If a robot's elbow overruns, something cheap has to give before the aluminium housing does. That is this pin's job.

It stands in a Ø30 socket, 50 mm deep. The floor has 4 mm of relief and then an M12 thread, with room for a 20 mm long foot in all. A polyurethane sleeve, bore 29, outside Ø40, 26 mm long, is stretched over the pin and must lie 40 to 66 mm from the socket's mouth. The other link strikes the sleeve sideways, and as the pin tilts the blow moves to the sleeve's inner edge.

Motor and load together can lean on it with up to 40 kN; it should not fold under that. An overrun at speed brings 0.4 kJ and may bend it. It must then come out with hand tools, bent as it is. One per robot, 200 a year.

A pin that is meant to bend should be tough, so this is quenched and tempered C45 bar, turned and blackened.

With the load at the sleeve's inner edge, 40 mm from the mouth, a Ø30 pin forms a plastic hinge at 30³/6 x 430 / 40 = 48 kN, taking 430 MPa yield. That is above the 40 kN of motor and load, but the skin yields from about 28 kN. A pin that has been leaned on at full torque should therefore be checked for straightness.

The body is 116 mm long, 50 in the socket and 66 outside, which ends flush with the sleeve. It is turned to 29.96 to slide in. The M12 foot only holds it; the bore takes the bending.

A Ø8 cross hole, 10 mm from the tip, takes a bar for unscrewing once the sleeve is pulled off. There the bending moment is small, so the hole doesn't weaken the hinge.

The model, in FreeCAD:

```python
"""Elbow stop pin."""

import FreeCAD as App
import Part
from FreeCAD import Vector

PLAY = 0.04
d, seat, free = 30, 50, 66     # lengths in and out of the socket
PIN_FOOT = (12, 20)
PIN_HOLE = 8
lead = 1


def turned(profile):
    """The solid that a profile of (radius, z) sweeps about z."""
    points = [Vector(r, 0, z) for r, z in profile]
    face = Part.Face(Part.makePolygon(points + points[:1]))
    return face.revolve(Vector(0, 0, 0), Vector(0, 0, 1), 360)


# The mouth of its socket is at z = 0.
foot = PIN_FOOT[0] / 2
bottom = -seat - PIN_FOOT[1]
r = (d - PLAY) / 2
blank = turned([
    (0, bottom), (foot - lead, bottom), (foot, bottom + lead), (foot, -seat),
    (r - lead, -seat), (r, -seat + lead), (r, free - lead), (r - lead, free), (0, free),
])

# cross hole
hole = Part.makeCylinder(PIN_HOLE / 2, d + 2, Vector(-d / 2 - 1, 0, free - PIN_HOLE - 2), Vector(1, 0, 0))

result = blank.cut(hole)
Part.show(result)
```
